When a robot's waist overruns, a dog under its turret strikes this piece, which passes the blow to a rubber bush.

Heights are from the base's top deck.
- The polyurethane bush has a 29.7 mm bore and 70 mm outside diameter. It fills a round pot from 63 mm to 3 mm below the deck.
- The dog's lower edge passes 4 mm above the deck. The dog reaches far higher, and there is 55 mm of free height.
- Blow: about 20 kN sideways, from either side, while the bush gives 14 mm. This is an estimate.
- The piece must not sink through the bush, nor touch the pot's floor.
- It must not stay bent after a blow.
- Yearly need: 1,000.

Strength against bending decides this piece. It is turned from quenched and tempered 42CrMo4 bar, 30 mm in diameter to grip the bush's bore.

It stands 32 mm above the deck, so it overlaps the dog by 26 mm below its top chamfer. The blow lands about 17 mm above the deck. Taken to the middle of the gripped length, 30.5 mm below the deck, the lever is 47.5 mm. Then 20 kN × 47.5 mm / 2,651 mm³ is 358 MPa, well under the steel's yield of at least 650 MPa. The real moment is smaller, since the bush supports the pin from its top down.

A collar of 38 mm, 3 mm thick, rests on the bush and ends level with the deck, 4 mm under the dog. The lower end stops 5 mm above the pot's floor, so the pin can rock. A chamfer of 2 mm on the lower end helps it into the bush.

The model, in CadQuery:

```python
"""Stop pin. Heights here are from the base's sole; the top deck is at BASE_TOP."""

import cadquery as cq

BASE_TOP = 148
BUFFER_HIGH = 60
BUFFER_FLOOR = 85
STOP_PIN_D = 30
STOP_PIN_TOP = 180

BUFFER_TOP = BUFFER_FLOOR + BUFFER_HIGH

collar = (
    cq.Workplane("XY", origin=(0, 0, BUFFER_TOP))
    .circle(19)
    .extrude(BASE_TOP - BUFFER_TOP)
    .faces(">Z")
    .edges()
    .chamfer(0.5)
)

pin = (
    cq.Workplane("XY", origin=(0, 0, BUFFER_FLOOR + 5))
    .circle(STOP_PIN_D / 2)
    .extrude(STOP_PIN_TOP - (BUFFER_FLOOR + 5))
    .faces("<Z or >Z")
    .edges()
    .chamfer(2)
    .union(collar)
)

result = pin
```
